An animatronic dinosaur breathes through a window in its belly, 440 mm long and 380 mm wide, and this part closes the window while letting the belly move. Round the window a 25 mm strip of the body's foam is left bare, 5 mm below the surrounding skin. Behind the part a foam pad, 300 mm long and 260 mm wide, lies level with that foam at half a breath; it is centred across the window and its rear edge is 60 mm ahead of the window's rear edge. The part is glued to the bare strip and to the pad. At full breath the pad's rear edge moves 34 mm down and 16 mm forward, and it returns as far the other way, every 4 s during a show. Rain can blow against it, and fitters must be able to take it off to reach a motor. Six are needed a year.

The hardest-worked strips are those beside the pad's rear corners. There the belly rises 20 mm over the 60 mm from the pad to the window's edge, which makes 63 mm of cloth. At full breath that becomes √(60² + 54² + 16²) = 82 mm, a stretch of 30%, so a moulded skin over foam is out. Behind the pad the belly slopes down 18 mm to the window's edge, which takes up part of the drop, and the stretch is 24%. I use stretch cloth coated with silicone, which also sheds rain.

The cloth is 3 mm thick and lies in the 5 mm recess, so its edge does not stand proud of the skin. It measures 488 mm along the body and about 428 mm across, which laps 24 mm onto the bare foam all round and leaves 1 mm for fitting.

Under the cloth the belly bows 45 to 50 mm across but less than 5 mm along, which stretch cloth takes up without a pucker. A flat piece is therefore laid over a form of that shape, without stretching it, and trimmed there, so that it lies smooth at half a breath.

The model, in CadQuery:

```python
"""Belly patch. Coated stretch cloth that the foam pad pushes out and draws in. It is drawn in its place on the animal at half a breath:
X forward, Y to the animal's left, Z up from the floor. The window's rear edge is at x = -800, and its middle at y = 0"""

import math
import cadquery as cq

SKIN = 5
CLOTH = 3


def upright(*rows):
    """Rows from (x, bottom, top, half width, widest, n below, n above)."""
    return tuple((x, z0, x, z1, half, half, *rest) for x, z0, z1, half, *rest in rows)


# A body lofted through rows (ax, az, bx, bz, left, right, widest, na, nb): each section stands on the line a to b, bulges to
# its left and right, is widest at that share of the line, and is as full at a and at b as na and nb say (2 is an ellipse).
TRUNK_REAR = -1520
LAP = 25
TRUNK = upright(
    (TRUNK_REAR, 1720, 3020, 440, 0.5, 2.3, 2.2), (-1350, 1650, 3075, 500, 0.5, 2.2, 2.1), (-1100, 1630, 3115, 545, 0.52, 2.1, 2.0),
    (-850, 1680, 3140, 560, 0.52, 2.1, 2.0), (-600, 1755, 3135, 530, 0.5, 2.2, 2.0), (-400, 1810, 3110, 455, 0.48, 2.4, 2.2),
    (-250, 1845, 3075, 398, 0.46, 2.5, 2.5), (0, 1880, 3000, 396, 0.45, 2.5, 2.7), (170, 1915, 2925, 385, 0.46, 2.4, 2.6),
    (320, 1970, 2885, 335, 0.49, 2.2, 2.4), (450, 2055, 2885, 290, 0.52, 2.1, 2.3), (580, 2190, 2880, 245, 0.54, 2.0, 2.2))
# (radius, height, point, point, ...) on both sides: muscles and ridges, or hollows
TRUNK_SWELLS = (
    (70, 22, (-330, 370, 2790), (-700, 470, 2760), (-1050, 500, 2640), (-1400, 470, 2520)),  # the long muscle of the back
    (45, -20, (-420, 350, 2010), (-750, 440, 2040), (-1100, 440, 2000)),  # the fold between flank and belly
    (40, -12, (-500, 300, 1900), (-1100, 340, 1830)),
    (150, 32, (15, 396, 2280), (15, 396, 2300)), (135, 58, (-10, 390, 2430), (-10, 385, 2500)), (120, 28, (-20, 380, 2560), (-25, 360, 2680)),  # the shoulder
    (95, 28, (-90, 0, 3030), (-400, 0, 3110), (-850, 0, 3140), (-1280, 0, 3090)),  # the back runs up into the sail
    (55, 13, (-420, 430, 2150), (-640, 520, 2420)), (55, 13, (-640, 480, 2140), (-870, 560, 2420)), (55, 12, (-860, 500, 2140), (-1080, 540, 2400)))  # ribs


def between(points, x):
    """The height of a polyline at x."""
    (x0, z0), (x1, z1) = next((pair for pair in zip(points, points[1:]) if x <= pair[1][0]), points[-2:])
    return z0 + (z1 - z0) * (x - x0) / (x1 - x0)


def middle(row):
    return row[0] + (row[2] - row[0]) * row[6], row[1] + (row[3] - row[1]) * row[6]


def shrunk(rows, inset):
    """The rows of the body that lies so much further in."""
    out = []
    for k, row in enumerate(rows):
        before, after = rows[max(k - 1, 0)], rows[min(k + 1, len(rows) - 1)]
        run, span = math.dist(middle(before), middle(after)), math.dist(row[:2], row[2:4])
        ux, uz = (row[2] - row[0]) / span, (row[3] - row[1]) / span
        rises = [(after[i] - before[i]) * ux + (after[i + 1] - before[i + 1]) * uz for i in (0, 2)] + [after[i] - before[i] for i in (4, 5)]
        a, b, left, right = (inset * min(math.hypot(1, rise / run), 1.6) for rise in rises)
        out.append((row[0] + a * ux, row[1] + a * uz, row[2] - b * ux, row[3] - b * uz, row[4] - left, row[5] - right, *row[6:]))
    return out


def stations(outer, inset, count, span):
    """Rows at even steps along the body, on curves that pass through the given rows and never overshoot them."""
    rows = shrunk(outer, inset)
    steps = [(math.dist(a[:2], b[:2]) + math.dist(a[2:4], b[2:4]) + math.dist((*middle(a), a[4]), (*middle(b), b[4]))) / 3 for a, b in zip(outer, outer[1:])]
    runs = [0]
    for step in steps:
        runs.append(runs[-1] + step)
    rates = [[(v - u) / h for u, v in zip(a, b)] for a, b, h in zip(rows, rows[1:], steps)]
    slopes = [rates[0], *([2 * p * q / (p + q) if p * q > 0 else 0 for p, q in zip(a, b)] for a, b in zip(rates, rates[1:])), rates[-1]]
    first, last = (between([(row[0], run) for row, run in zip(rows, runs)], x) for x in span)
    out = []
    for i in range(count + 1):
        run = first + (last - first) * i / count
        k = min(sum(run >= r for r in runs[1:]), len(steps) - 1)
        t, h = (run - runs[k]) / steps[k], steps[k]
        row = [(1 + 2 * t) * (1 - t) ** 2 * a + t * (1 - t) ** 2 * h * p + t * t * (3 - 2 * t) * b + t * t * (t - 1) * h * q
               for a, b, p, q in zip(rows[k], rows[k + 1], slopes[k], slopes[k + 1])]
        if i in (0, count):
            row[0] = row[2] = span[i > 0]
        out.append(row)
    return out


def swelling(point, swells):
    total, (x, y, z) = 0, (point[0], abs(point[1]), point[2])
    for radius, height, *line in swells:
        nearest = math.inf
        for a, b in zip(line, line[1:]):
            way = [v - u for u, v in zip(a, b)]
            t = min(max(sum((p - u) * w for p, u, w in zip((x, y, z), a, way)) / sum(w * w for w in way), 0), 1)
            nearest = min(nearest, math.dist((x, y, z), [u + t * w for u, w in zip(a, way)]))
        total += height * math.exp(-(nearest / radius) ** 2)
    return total


def outline(row, count):
    """Points and outward normals round the left side of a section, from a to b."""
    span, (x, z), wide = math.dist(row[:2], row[2:4]), middle(row), row[4]
    ux, uz, out = (row[2] - row[0]) / span, (row[3] - row[1]) / span, []
    for j in range(count + 1):
        c, s = -math.cos(math.pi * j / count), round(math.sin(math.pi * j / count), 9)
        n, high = (row[7], span * row[6]) if c < 0 else (row[8], span * (1 - row[6]))
        size = (abs(c) ** n + s ** n) ** (-1 / n)
        up, across = math.copysign(abs(c) ** (n - 1), c) / high, s ** (n - 1) / wide
        length = math.hypot(up, across)
        out.append(((x + ux * high * c * size, wide * s * size, z + uz * high * c * size), (ux * up / length, across / length, uz * up / length)))
    return out


def surface(rows, swells, inset, span, grid):
    """The left side of the body as rows of points."""
    count, around = grid
    lines = []
    for row, outer in zip(stations(rows, inset, count, span), stations(rows, 0, count, span)):
        line = []
        for (point, _), (on_skin, normal) in zip(outline(row, around), outline(outer, around)):
            lift = swelling(on_skin, swells)
            line.append(tuple(round(p + lift * n, 4) for p, n in zip(point, normal)))
        lines.append(line)
    return lines


BELLY = (-800, -360, 190)  # window for the breathing patch: rear, front, half width


def bisector(before, here, after):
    """The way that a line of points runs at one of them, shorter by as much as the line turns there."""
    legs = [(cq.Vector(b) - cq.Vector(a)).normalized() for a, b in ((before, here), (here, after)) if a != b]
    return sum(legs, cq.Vector()) * (1 / len(legs))


def cloth(inside):
    """Stretch cloth that lies on rows of points, which follow one another along X. Its two other edges are trimmed square to Y."""
    outside, last_i, last_j = [], len(inside) - 1, len(inside[0]) - 1
    for i, line in enumerate(inside):
        outside.append([])
        for j, point in enumerate(line):
            ahead = bisector(inside[max(i - 1, 0)][j], point, inside[min(i + 1, last_i)][j])
            normal = ahead.cross(bisector(line[max(j - 1, 0)], point, line[min(j + 1, last_j)])).normalized()
            way = cq.Vector(normal.x * (0 < i < last_i), normal.y * (0 < j < last_j), normal.z)
            outside[i].append((cq.Vector(point) - way * (CLOTH / way.dot(normal) / ahead.Length)).toTuple())
    faces = [c for band in (inside, outside) for a, b in zip(band, band[1:]) for j in range(last_j) for c in ((a[j], a[j + 1], b[j + 1]), (a[j], b[j + 1], b[j]))]
    faces += [inside[k] + outside[k][::-1] for k in (0, -1)] + [[r[k] for r in inside] + [r[k] for r in outside[::-1]] for k in (0, -1)]
    shell = cq.Shell.makeShell([cq.Face.makeFromWires(cq.Wire.makePolygon([cq.Vector(p) for p in corners], close=True)) for corners in faces])
    return cq.Solid.makeSolid(shell)


def belly_points(rear, front, half, count=12):
    """Points on the foam under the belly, in rows from the animal's right to its left."""
    lines = surface(TRUNK, TRUNK_SWELLS, SKIN, span=(rear, front), grid=(count, 52))
    return [[(line[0][0], y, between([p[1:] for p in line[:20]], abs(y))) for y in (half * (2 * j / count - 1) for j in range(count + 1))] for line in lines]


def patch_points():
    rear, front, half = BELLY
    return belly_points(rear - LAP + 1, front + LAP - 1, half + LAP - 1)


result = cq.Workplane(obj=cloth(patch_points()))
```
